A palletizing robot's tool flange turns under a gearbox that runs in oil. The gripper's hoses pass up through the middle, and this part keeps the oil away from them.

Heights are from the top of the flange's spigot.
- It is held in the flange: bore 63 mm, 30 mm deep below the datum, oil-tight.
- A shaft seal 65 × 85 × 8 sits in the fixed housing from +103 to +111, with its lip at +105. The free lip measures 64 mm.
- A gear with a bore of 67 mm spins round the part from +40 to +102, at up to about 780 rpm. It must not touch.
- Clear passage: at least 55 mm.
- The flange turns at up to 30 rpm, both ways. The seal is pushed on from above, after the part is in place.
- 400 a year.

The seal and the gear leave little room: 65 mm at the lip, 67 mm in the gear. I make the outside 65 mm above the flange, which leaves 1 mm to the gear, and bore it to 60 mm. The wall there is 2.5 mm.

The part is turned from C45 tube, which can be hardened locally. The top 22 mm are induction-hardened to 54 HRC, only 0.5 mm deep in so thin a wall, and ground as the seal's track.

The lower 30 mm are ground to 63.04 mm, a press fit of 0.04 in the flange. Retaining compound makes it oil-tight. The step to 65 mm lands on the spigot and sets the height.

At the top a cone falls to 61.4 mm over 6 mm. That is less than the free lip's 64 mm, so the seal slides on without folding its lip.

CAD program (FreeCAD, mm):

```python
"""Sleeve. The top of the flange's spigot, the brief's datum, is at z = -220; z points up."""

import FreeCAD as App
import Part
from FreeCAD import Vector

PRESS = 0.02
A6_FACE = -240
SLEEVE_SEAL = (65, 85, 8)
SLEEVE_R, PASSAGE_R, SLEEVE_Z, SLEEVE_CONE = 31.5, 30, (-250, -102), (1.8, 6)  # the radius is that of its pressed end; the cone leads the seal's lip on
TOOL_SPIGOT = 20


def section(profile):
    """The face of a turned piece, from corners (radius, z)."""
    points = [Vector(r, 0, z) for r, z in profile]
    return Part.Face(Part.makePolygon(points + points[:1]))


def sleeve_outside():
    """The pressed end, the shoulder that stops it on the flange, the seal's track and its cone."""
    r, track, (low, high), shoulder = SLEEVE_R + PRESS, SLEEVE_SEAL[0] / 2, SLEEVE_Z, A6_FACE + TOOL_SPIGOT
    return [(r - 0.25, low), (r, low + 1), (r, shoulder), (track, shoulder), (track, high - SLEEVE_CONE[1]), (track - SLEEVE_CONE[0], high)]


sleeve = section([(PASSAGE_R, SLEEVE_Z[0]), *sleeve_outside(), (PASSAGE_R, SLEEVE_Z[1])]).revolve(Vector(0, 0, 0), Vector(0, 0, 1), 360)

result = sleeve
Part.show(result)
```
